An exoskeleton's shank is held to the leg by a calf strap, and this piece keeps the strap off the skin. The strap is 50 mm wide, with its middle 160 mm below the knee axis. Behind the leg its inner face follows two arcs of 45.25 mm radius, whose centres lie 22 mm apart across the leg, joined by a straight.

The wearer pulls the strap tight by hand, to about 50 N. It only keeps the leg in place; the knee's load goes elsewhere. The strap's edges mustn't cut in behind the calf. The piece gets soaked with sweat, has to come off for washing, and must bend with the strap as calves differ. Quantity: 200 a year.

At 50 N the pressure is too high for long wear. With 6 mm of foam inside the strap the inner radius is 39.25 mm, and 50 / (39.25 × 54) gives 0.024 MPa, or 24 kPa; a firm compression stocking gives about 5. Foam can't lower this, as the pull, the radius and the width set it. So the wearer must be told to let the strap out to about 10 N once the leg is seated: 10 / (39.25 × 54) gives 0.005 MPa. Foam of that thickness is enough to soften the strap's edges, and stays supple enough to follow the strap.

The pad is 54 mm wide against the strap's 50. Its middle sits 1 mm lower, so it covers the strap's upper edge by 1 mm and its lower edge by 3.

Round the leg it covers 130 degrees of arc plus the 22 mm straight, and ends in 7 mm of straight at each side: about 130 mm in all. This takes in the back of the calf and leaves the sides open. It is cut flat with 6 mm corners, then set round a warm form, so that it takes up the strap's two-arc shape instead of wrinkling on the inside.

The part in CadQuery (millimetres):

```python
"""Calf pad."""

import math
import cadquery as cq

STRUT_T = 8
WASHER_T = 1
LOWER_Z = -STRUT_T - WASHER_T
HOOK_BLOCK = 17.5
WEBBING, FOAM = 1.5, 6
CALF_W = 54
CALF_Z = -160
CALF_R = 46
CALF_BACK = -22
CALF_INNER = 94


def polar(r, angle, x=0, y=0):
    return x + r * math.cos(math.radians(angle)), y + r * math.sin(math.radians(angle))


SHIN_PLATE_Z0 = LOWER_Z - HOOK_BLOCK  # the shin plate's outer face


def calf_drums(out=0):
    lateral = -SHIN_PLATE_Z0 - WEBBING / 2 + CALF_R
    return [(CALF_BACK, CALF_INNER, CALF_R + out), (CALF_BACK, lateral, CALF_R + out)]


def lining(circles, start, end):
    """A pad's course over those drums, between two angles."""
    def rim(drum, angle):
        return polar(drum[2], angle, *drum[:2])

    first, last = circles
    return [
        polar(-FOAM - 1, start + 90, *rim(first, start)),
        rim(first, start),
        rim(first, (start + 180) / 2),
        rim(first, 180),
        rim(last, 180),
        rim(last, (180 + end) / 2),
        rim(last, end),
        polar(FOAM + 1, end + 90, *rim(last, end)),
    ]


outer = lining(calf_drums(-WEBBING / 2), 115, 245)
inner = lining(calf_drums(-WEBBING / 2 - FOAM), 115, 245)[::-1]

result = (
    cq.Workplane("XY", origin=(0, 0, CALF_Z - 1 - CALF_W / 2))
    .moveTo(*outer[0])
    .lineTo(*outer[1])
    .threePointArc(outer[2], outer[3])
    .lineTo(*outer[4])
    .threePointArc(outer[5], outer[6])
    .lineTo(*outer[7])
    .lineTo(*inner[0])
    .lineTo(*inner[1])
    .threePointArc(inner[2], inner[3])
    .lineTo(*inner[4])
    .threePointArc(inner[5], inner[6])
    .lineTo(*inner[7])
    .close()
    .extrude(CALF_W)
)

# round the four corners, through the foam's thickness
result = (
    result.edges()
    .filter(lambda e: e.geomType() == "LINE" and abs(e.Length() - FOAM) < 0.001)
    .fillet(6)
)
```
